A small plastic strainer has to hang under the frame of a spraying helicopter, where its bowl can be reached. Please find a way to hold it. We build 200 machines a year.

Datum: the machine's middle plane, at the height of the strainer's centre. The strainer has a flat lug whose top is 3 mm above the datum, with two 4.5 mm holes 7 mm to each side of the middle. Its bowl ends 73 mm ahead of these holes. The frame plate's inner face is 42 mm to the left. It has two 4.5 mm holes, 71 and 89 mm above the datum, in line with the lug's holes. An M3 screw from another part ends at the same face, 49 mm up, and must stay free.

Allow for a 20 N pull down when someone cleans it. Pesticide drips on it, and there's no room for a spanner behind the plate.

One bend is enough: down along the plate, then across to the strainer. I bend it from 15 x 3 mm strip of 5052, which bends well and resists corrosion, and anodise it.

The upright leg lies against the plate and the level one on top of the lug. The bend has a 5 mm radius at mid-thickness.

As nuts can't be held behind the plate, all four fixing holes are M4 threads in the strip itself. Its 3 mm give about four turns, enough for so light a load. Screws enter from outside the plate and from under the lug.

A plain 4.5 mm hole, 49 mm up, clears the end of the M3 screw. A pull on the bowl's end bends the strip there with 20 N × 40.5 mm / 15.8 mm³ = 51 MPa, and edgewise with 20 N × 73 mm / 109 mm³ = 13 MPa more.

The weakest section is the level leg beside the bend, which the same pull also twists: 20 N × 73 mm / 39 mm³ = 37 MPa of shear. With 20 N × 35.5 mm / 22.5 mm³ = 32 MPa of bending, that amounts to √(32² + 3 × 37²) = 72 MPa, under two fifths of the 193 MPa yield of 5052-H32.

The model, in CadQuery:

```python
"""Strainer bracket."""

import cadquery as cq

HALF = 42  # middle to the inside of a side plate
PLATE = 3
STRAP_W = 15
STRAP_T = 3
STRAP_Z = (204, 534)
STRAINER_Z = 155
BRACKET_Z = (226, 244)
BRACKET_BEND = 5
STRAINER_BOLTS = 14
SIDES = (-1, 1)  # right, left

MID = STRAP_T / 2
TOP = BRACKET_Z[1] + 7 - STRAINER_Z

strip = (
    cq.Workplane("YZ")
    .polyline([
        (HALF, TOP),
        (HALF, PLATE),
        (-STRAINER_BOLTS, PLATE),
        (-STRAINER_BOLTS, PLATE + STRAP_T),
        (HALF - STRAP_T, PLATE + STRAP_T),
        (HALF - STRAP_T, TOP),
    ])
    .close()
    .extrude(STRAP_W / 2, both=True)
)

# BRACKET_BEND is the radius at the middle of the strip
strip = (
    strip.edges(cq.selectors.NearestToPointSelector((0, HALF, PLATE)))
    .fillet(BRACKET_BEND + MID)
    .edges(cq.selectors.NearestToPointSelector((0, HALF - STRAP_T, PLATE + STRAP_T)))
    .fillet(BRACKET_BEND - MID)
)

strip = (
    strip.faces(">Y").workplane(origin=(0, 0, 0))
    .pushPoints([(0, z - STRAINER_Z) for z in BRACKET_Z])
    .hole(4, STRAP_T)
    .faces("<Z").workplane(origin=(0, 0, 0))
    .pushPoints([(0, s * STRAINER_BOLTS / 2) for s in SIDES])
    .hole(4, STRAP_T)
    .faces(">Y").workplane(origin=(0, 0, 0))
    .pushPoints([(0, STRAP_Z[0] - STRAINER_Z)])
    .hole(4.5, STRAP_T)  # clears the end of the M3 screw
)

result = strip
```
